This is the lower hull of a pipe crawler, holding 1 bar of gas in and sewage out; X runs to the tether end, Z up, from the floor under the middle axle. Each side, Y ±30, takes wheel units at X 0 and ±70, Z 33 (37.5 mm spigot, three M3 on 43.5) and 11 mm idler pins at X ±35, Z 33, with flush 16 x 16 x 5 washers; gears turn inside out to Y ±18.4. At Z 39 it takes a tether sleeve at X 98 (20 mm spigot, 19 mm shank with 17 mm flats, 2300 N pull) and a camera socket at X -113 (26 mm spigot, four M3 and a dowel on 35), while motor brackets 24.9 wide stand at Z 13 on M3 at X ±20.75, Y ±9.8, and a lid lies at Z 63.5 on M3 at X -56, 15.5 and 83, Y ±24, set by 3 mm dowels at X -96, Y -25.5 and at X 50, Y 25.5; 60 a year.

Nearly every face carries a seat that must line up with the others, so the tub is milled from one bar of 6061-T6 and nickel plated against sewage. Sixty a year would not repay a casting that still needs all this machining.

- The gear room is open from above and 37 wide, 0.1 clear of the idlers' bushes on each side. That leaves 11.5 mm side walls, deep enough for the wheel units' spigots and for blind M3 threads.
- The camera end wall is 9 thick because its core holes go 7.5 deep and must not break through. The tether wall has no screws and is 6.
- A double-D hole stops the sleeve from turning, and square recesses stop the idler washers.
- A channel 25 wide and 1 deep guides the brackets.
- The lid's O-ring groove is 1.15 deep for a 1.5 cord, a squeeze of 0.35, and runs inside the screws so that they need no seals against the gas. Their threads are bare aluminium on the wet side, so they go in with jointing paste, and the other outside screws and the dowels with thread locker.

The part in build123d (millimetres):

```python
"""Tub."""

import math
from build123d import *

HALF_WIDTH = 30
TETHER_END = 98
CAMERA_END = -113
UNDERSIDE = 5
SEAM = 63.5
CORNER = 5  # chamfer of the upright corners
BEVEL = 7.5  # length of the end bevels
EDGE = 0.3  # edge break and lead-in
LEAD_IN = 0.5
TETHER_WALL, CAMERA_WALL = 6, 9
ROOM_HALF = 18.5  # half the width of the gear room
ROOM_RADIUS = 6.5
FLOOR = 14
CHANNEL = (112, 25, 1)  # length, width and depth of the guide for the motor brackets
LENGTH = TETHER_END - CAMERA_END
MIDDLE = (TETHER_END + CAMERA_END) / 2
SIDE_WALL = HALF_WIDTH - ROOM_HALF
ROOM_LENGTH = LENGTH - TETHER_WALL - CAMERA_WALL
ROOM_MIDDLE = TETHER_END - TETHER_WALL - ROOM_LENGTH / 2
GROOVE_WIDTH = 2
GROOVE_DEPTH = 1.15
LID_SEAL_OFFSET = 2  # from the gear room to the middle of the groove
LID_SCREWS = [(x, side * 24) for x in (-56, 15.5, 83) for side in (-1, 1)]
DOWELS = [(-96, -25.5), (50, 25.5)]
DOWEL = (3, 8)  # ISO 2338
DOWEL_SEAT = 5.5  # depth in the tub
PITCH = {2.5: 0.45, 3: 0.5, 4: 0.7, 5: 0.8, 6: 1}
RIM_TAP = (3, 8, 9.5, 3.4)
FLANGE_TAP = (3, 6, 7.5, 3.4)
FLOOR_TAP = (3, 5.3, 6.1, 3)
WHEEL_RADIUS = 33
AXLE_Z = WHEEL_RADIUS
AXLE_PITCH = 70
AXLES = [AXLE_PITCH, 0, -AXLE_PITCH]
IDLERS = [AXLE_PITCH / 2, -AXLE_PITCH / 2]
COVER_SEAT = 37.5  # the gears pass through it
COVER_SEAT_DEPTH = SIDE_WALL + 1.5  # runs out past the gear room's corner
COVER_PCD = 43.5
COVER_SCREWS = 3
PIN_SEAT = 11
IDLER_WASHER = (16, 4, 5)  # side, corner radius and thickness; square, so that it cannot turn in the wall
IDLER_WASHER_PLAY = 0.15  # all round, before plating
IDLER_WASHER_SEAT = (IDLER_WASHER[0] + 2 * IDLER_WASHER_PLAY, IDLER_WASHER[1] + IDLER_WASHER_PLAY, IDLER_WASHER[2])  # it lies flush
MOTOR_X = 23.5  # the gearbox's face, from the middle axle
BRACKET_PLATE = 5.5
BRACKET_BASE = FLOOR - CHANNEL[2]
BRACKET_SCREW_X = MOTOR_X - BRACKET_PLATE / 2
BRACKET_SCREW_Y = 9.8
COUPLING_Z = 39
SLEEVE_SEAT = (20, 4)  # diameter and depth
SHANK_HOLE = (19.8, 17.4, 2)  # behind the seat: diameter, across its two flats, and corner radius; plated, it clears the shank by at least 0.18 all round
SOCKET_SEAT = (26, 6)  # diameter, and the spigot's length; the sleeve nut and its peg socket pass this hole
SOCKET_PCD = 35  # of its screws, and of the dowel that sets the camera upright
SOCKET_SCREWS = 4
DOWN = (Align.CENTER, Align.CENTER, Align.MAX)


def tapped_hole(size, thread_depth, core_depth, mouth):
    Cylinder(size / 2, thread_depth, align=DOWN, mode=Mode.SUBTRACT)
    Cylinder((size - PITCH[size]) / 2, core_depth, align=DOWN, mode=Mode.SUBTRACT)
    if mouth > size:
        countersink(size, mouth)


def countersink(hole, mouth):
    Cone(hole / 2, mouth / 2, (mouth - hole) / 2, align=DOWN, mode=Mode.SUBTRACT)


def chamfered_hole(diameter, depth, lead_in=EDGE):
    Cylinder(diameter / 2, depth, align=DOWN, mode=Mode.SUBTRACT)
    countersink(diameter, diameter + 2 * lead_in)


def hull_plan(height):
    with BuildSketch(Plane.XY.offset(height)) as plan:
        with Locations((MIDDLE, 0)):
            Rectangle(LENGTH, 2 * HALF_WIDTH)
        chamfer(plan.vertices(), CORNER)
    return plan.sketch


def end_bevels(level, rise):
    """Two wedges in side view: from the end faces, rise away from level, to level."""
    with BuildSketch(Plane.XZ) as wedges:
        for end, way in ((TETHER_END, -1), (CAMERA_END, 1)):
            with BuildLine():
                Polyline((end, level), (end + way * BEVEL, level), (end, level + rise), close=True)
            make_face()
    return wedges.sketch


def lid_seal_line():
    """Length, width and corner radius of the middle of the lid's O-ring."""
    return ROOM_LENGTH + 2 * LID_SEAL_OFFSET, 2 * (ROOM_HALF + LID_SEAL_OFFSET), ROOM_RADIUS + LID_SEAL_OFFSET


def on_axle(x, side, station):
    """A place on an axle, with z pointing out of the hull."""
    return Location((x, side * station, AXLE_Z), (-90 * side, 0, 0))


def on_end(x, height=0):
    """A place on the connectors' axis, with z pointing out of the hull."""
    way = math.copysign(1, x)
    return Location(Plane((x + way * height, 0, COUPLING_Z), x_dir=(0, way, 0), z_dir=(way, 0, 0)))


def upright_on_end(x):
    """Likewise, with x pointing up."""
    return on_end(x) * Rot(0, 0, 90)


def cover_screw_places():
    return [Rot(0, 0, 90 + 360 * k / COVER_SCREWS) * Pos(COVER_PCD / 2, 0) for k in range(COVER_SCREWS)]


def socket_screw_places():
    return [Rot(0, 0, 360 * (k + 0.5) / SOCKET_SCREWS) * Pos(SOCKET_PCD / 2, 0) for k in range(SOCKET_SCREWS)]


SOCKET_DOWEL = Pos(SOCKET_PCD / 2, 0)
FLOOR_SCREWS = [(end * BRACKET_SCREW_X, side * BRACKET_SCREW_Y) for end in (1, -1) for side in (-1, 1)]


def idler_washer_recess():
    side, radius, depth = IDLER_WASHER_SEAT
    with BuildPart() as recess:
        with BuildSketch():
            RectangleRounded(side, side, radius)
        extrude(amount=-depth)
        with BuildSketch():  # lead-in
            RectangleRounded(side + 2 * EDGE, side + 2 * EDGE, radius + EDGE)
        extrude(amount=-EDGE, taper=45)
    return recess.part


recess = idler_washer_recess()
with BuildPart() as tub:
    extrude(hull_plan(UNDERSIDE), amount=SEAM - UNDERSIDE)
    chamfer(tub.edges().filter_by(Plane.XY), EDGE)
    extrude(end_bevels(UNDERSIDE, BEVEL), amount=HALF_WIDTH, both=True, mode=Mode.SUBTRACT)
    with BuildSketch(Plane.XY.offset(SEAM)):  # gear room
        with Locations((ROOM_MIDDLE, 0)):
            RectangleRounded(ROOM_LENGTH, 2 * ROOM_HALF, ROOM_RADIUS)
    extrude(amount=FLOOR - SEAM, mode=Mode.SUBTRACT)
    chamfer(tub.faces().sort_by(Axis.Z)[-1].inner_wires()[0].edges(), EDGE)
    with BuildSketch(Plane.XY.offset(FLOOR)):
        RectangleRounded(CHANNEL[0], CHANNEL[1], ROOM_RADIUS)
    extrude(amount=-CHANNEL[2], mode=Mode.SUBTRACT)
    with BuildSketch(Plane.XY.offset(SEAM)):  # groove of the lid's O-ring
        length, width, radius = lid_seal_line()
        with Locations((ROOM_MIDDLE, 0)):
            RectangleRounded(length + GROOVE_WIDTH, width + GROOVE_WIDTH, radius + GROOVE_WIDTH / 2)
            RectangleRounded(length - GROOVE_WIDTH, width - GROOVE_WIDTH, radius - GROOVE_WIDTH / 2, mode=Mode.SUBTRACT)
    extrude(amount=-GROOVE_DEPTH, mode=Mode.SUBTRACT)
    with Locations(*[(x, y, SEAM) for x, y in LID_SCREWS]):
        tapped_hole(*RIM_TAP)
    with Locations(*[(x, y, SEAM) for x, y in DOWELS]):
        chamfered_hole(DOWEL[0], DOWEL_SEAT)
    with Locations(*[(x, y, BRACKET_BASE) for x, y in FLOOR_SCREWS]):
        tapped_hole(*FLOOR_TAP)
    with Locations(*[on_axle(x, side, HALF_WIDTH) for side in (-1, 1) for x in AXLES]):
        chamfered_hole(COVER_SEAT, COVER_SEAT_DEPTH, LEAD_IN)
        with Locations(*cover_screw_places()):
            tapped_hole(*FLANGE_TAP)
    with Locations(*[on_axle(x, side, HALF_WIDTH) for side in (-1, 1) for x in IDLERS]):
        add(recess, mode=Mode.SUBTRACT)
        with Locations(Location((0, 0, -SIDE_WALL), (180, 0, 0))):  # the pin comes from inside
            chamfered_hole(PIN_SEAT, SIDE_WALL, LEAD_IN)
    with Locations(on_end(TETHER_END)):
        chamfered_hole(*SLEEVE_SEAT, LEAD_IN)
    with BuildSketch(Plane(on_end(TETHER_END))) as opening:
        Circle(SHANK_HOLE[0] / 2)
        Rectangle(SHANK_HOLE[1], 2 * SHANK_HOLE[0], mode=Mode.INTERSECT)
        fillet(opening.vertices(), SHANK_HOLE[2])
    extrude(amount=-TETHER_WALL, mode=Mode.SUBTRACT)
    with Locations(upright_on_end(CAMERA_END)):
        chamfered_hole(SOCKET_SEAT[0], CAMERA_WALL, LEAD_IN)
        with Locations(*socket_screw_places()):
            tapped_hole(*FLANGE_TAP)
        with Locations(SOCKET_DOWEL):
            chamfered_hole(DOWEL[0], DOWEL_SEAT)

result = tub.part
```
